A floating corner of a twisty puzzle is held in only by this piece, which must hook under three neighbours, slide on them, and carry three sprung 4 mm balls that make the click. From the puzzle's middle, along the corner's axis: the neighbours' flat sides lie on three planes leaning 19.47° off the axis, their undersides are on a 21 mm radius sphere and leave 3.2 mm of room past each plane, and the hollow upper corner rests at 30 mm, with a 2.4 mm blind pilot hole and three keys 2 mm long, their outer sides 8.15 mm from the axis. Each ball rests with its middle 27.9 mm up and 1.15 mm behind its plane, must go in flush and come out no more than 1.0 mm proud, and has a spring 3.6 mm across and 4 mm long; the pull is 20 N, the faces are greased, and 80,000 are needed yearly.

A stalk that widens upward over its own hooks cannot draw straight, so this ABS moulding uses three slides, one for each side of the stalk and the dome below it.

The hooks reach 2.8 mm past the planes, 0.4 mm short of the room's end, and are 2 mm thick. A third of the pull, 6.7 N, gives about 3 MPa at the root over a 10 mm width. The three points are rounded to 3 mm and ramp down at 17°, so they lead in under the next piece.

The ball pockets are troughs open at the top, 4.2 mm wide and deep, which need no cross pins. Ribs narrow each mouth to 3.7 mm and stop the ball 0.15 mm beyond rest, and the spring holds itself and the ball there until the upper corner covers them.

The spaces between the pockets are cored out and receive the keys. A 3.2 mm hole passes a 2.9 mm tapping screw from below, with its head in the hollow underside.

The model, in CadQuery:

```python
"""Foot."""

import math
import cadquery as cq

CORNER_LEAN = math.degrees(math.asin(1 / 3))  # between a corner's axis and its three cuts
THIRDS = (0, 120, 240)
WALL, THIN_WALL, INNER_R, ROOT_R = 1.5, 1.2, 0.75, 0.4
FINE_DRAFT = 0.6
CHAMBER_R = 21
HOOK, HOOK_THICK, HOOK_ROUND = 2.8, 2, 3  # reach past the cut, thickness, radius of the ends
HOOK_INNER_R = CHAMBER_R - HOOK_THICK
LEAD_SLOPE = 17
FOOT_LEAD = 34
LOW = 11  # wedges are drawn from this height up to the joint
EDGE_R = 1.5
CREASE = 30
BALL_D, BALL_DEEP = 4, 1.15  # its middle lies so far behind the cut
POCKET_D, MOUTH_D = 4.2, 3.7  # the mouth keeps the ball
BALL_OUT = 0.15
DETENT_SPRING = dict(wire=0.3, outer=3.6, active_coils=4, free_length=5.7, fitted_length=4)
FOOT_HOLE = 3.2
HOLLOW, HOLLOW_D = 5.7, 6.2  # reach of the coring under each pocket, and room for the screw's head
KEY_OUT = 8.2
KEY_R = 1.5


def tan(angle):
    return math.tan(math.radians(angle))


def cos(angle):
    return math.cos(math.radians(angle))


def side(height, lean, inset=0):
    """How far from its piece's axis a side stands, if it is set in from the cut."""
    return height * tan(lean) - inset / cos(lean)


JOINT = CREASE  # of foot and floating corner: the foot has the sliding faces, and the corner covers its pockets
BALL_UP = JOINT - POCKET_D / 2
BALL_AT = side(BALL_UP, CORNER_LEAN, BALL_DEEP)
SPRING_END = BALL_AT - math.sqrt(BALL_D**2 - (DETENT_SPRING["outer"] - 2 * DETENT_SPRING["wire"]) ** 2) / 2
POCKET_FLOOR = SPRING_END - DETENT_SPRING["fitted_length"]
FOOT_HEAD = JOINT - POCKET_D - WALL


def thirds(body):
    """The body at each of the three sides."""
    return [body.rotate((0, 0, 0), (0, 0, 1), turn) for turn in THIRDS]


def corner_wedge(inset, radius):
    """The three-sided wedge between a corner's cuts, one side toward +x, with its rising edges rounded."""
    return (
        cq.Workplane("XY", origin=(0, 0, LOW))
        .polygon(3, 4 * side(LOW, CORNER_LEAN, inset))
        .workplane(offset=JOINT - LOW)
        .polygon(3, 4 * side(JOINT, CORNER_LEAN, inset))
        .loft(ruled=True)
        .rotate((0, 0, 0), (0, 0, 1), 180)
        .edges("not #Z")
        .fillet(radius)
    )


def lead_in(start):
    """The cone that ramps the chamber's sphere down, from this angle off z onward"""
    slope, chord = start + LEAD_SLOPE, CHAMBER_R * cos(LEAD_SLOPE)
    return cq.Solid.makeCone(chord / cos(90 - slope), 0, chord / cos(slope))


def keyway(grow):
    """The space between the walls of two of a foot's pockets, toward -x"""
    out, rib = KEY_OUT + grow, POCKET_D / 2 + THIN_WALL - grow
    x, y = -out / 2 - rib * cos(30), out * cos(30) - rib / 2
    inner = (-rib / cos(30), 0)
    return (
        cq.Sketch()
        .polygon([inner, (x, y), (-2 * out, 0), (x, -y), inner])
        .vertices()
        .fillet(KEY_R + grow)
    )


def coring(grow):
    """The hollow under a pocket"""
    return (
        cq.Sketch()
        .rect(HOLLOW + 2 * grow, POCKET_D + 2 * grow)
        .vertices()
        .fillet(INNER_R + grow)
    )


def ball_pockets():
    """Three troughs, as deep as they are wide, with a rib at each side of the mouth. Ball and spring are pressed in
    from above, and the spring holds both against the ribs until the corner covers them"""
    bore, mouth = POCKET_D / 2, MOUTH_D / 2
    stop = BALL_AT + BALL_OUT + math.sqrt(BALL_D**2 - MOUTH_D**2) / 2

    def outline(grow):
        shift = grow * tan(45 / 2)  # of the rib's corners
        half = [
            (POCKET_FLOOR - grow, bore + grow),
            (stop - (bore - mouth) + shift, bore + grow),
            (stop + shift, mouth + grow),
            (stop + BALL_D + grow, mouth + grow),
        ]
        return [(x, -y) for x, y in half] + half[::-1]

    draft = bore * tan(FINE_DRAFT)
    pocket = (
        cq.Workplane("XY", origin=(0, 0, BALL_UP - bore))
        .polyline(outline(-draft))
        .close()
        .workplane(offset=POCKET_D)
        .polyline(outline(draft))
        .close()
        .loft(ruled=True)
    )
    return thirds(pocket)


def foot_dome():
    """The top of a foot, ramped at its three points."""
    return cq.Workplane("XY").sphere(CHAMBER_R).intersect(lead_in(FOOT_LEAD))


well_height = JOINT - LOW
well = (
    cq.Workplane("XY", origin=(0, 0, LOW))
    .placeSketch(
        keyway(-well_height * tan(FINE_DRAFT)),
        keyway(0).moved(cq.Location(cq.Vector(0, 0, well_height))),
    )
    .loft()
    .intersect(corner_wedge(WALL, INNER_R))
    .cut(cq.Workplane("XY").sphere(CHAMBER_R))
)

hollow_height = FOOT_HEAD - LOW
hollow_draft = hollow_height * tan(FINE_DRAFT)
head_room = cq.Solid.makeCone(
    HOLLOW_D / 2 + hollow_draft, HOLLOW_D / 2, hollow_height, cq.Vector(0, 0, LOW), cq.Vector(0, 0, 1)
)
hollow = (
    cq.Workplane("XY", origin=(HOLLOW / 2, 0, LOW))
    .placeSketch(
        coring(hollow_draft),
        coring(0).moved(cq.Location(cq.Vector(0, 0, hollow_height))),
    )
    .loft()
)

stalk = corner_wedge(0, EDGE_R)


def at_root(edge):
    """Whether the edge is one where the stalk leaves the dome."""
    middle = edge.positionAt(0.5)
    return (
        abs(middle.Length - CHAMBER_R) < 1e-3
        and stalk.val().distance(cq.Vertex.makeVertex(*middle.toTuple())) < 1e-3
    )


foot = (
    corner_wedge(-HOOK, HOOK_ROUND)  # runs under the centres
    .intersect(foot_dome())
    .union(stalk)
    .edges()
    .filter(at_root)
    .fillet(ROOT_R)
    .cut(cq.Workplane("XY").sphere(HOOK_INNER_R))
    .cut(head_room)
)
for space in [*thirds(hollow), *thirds(well), *ball_pockets()]:
    foot = foot.cut(space)
foot = foot.faces(">Z").workplane(origin=(0, 0, JOINT)).hole(FOOT_HOLE)

result = foot
```
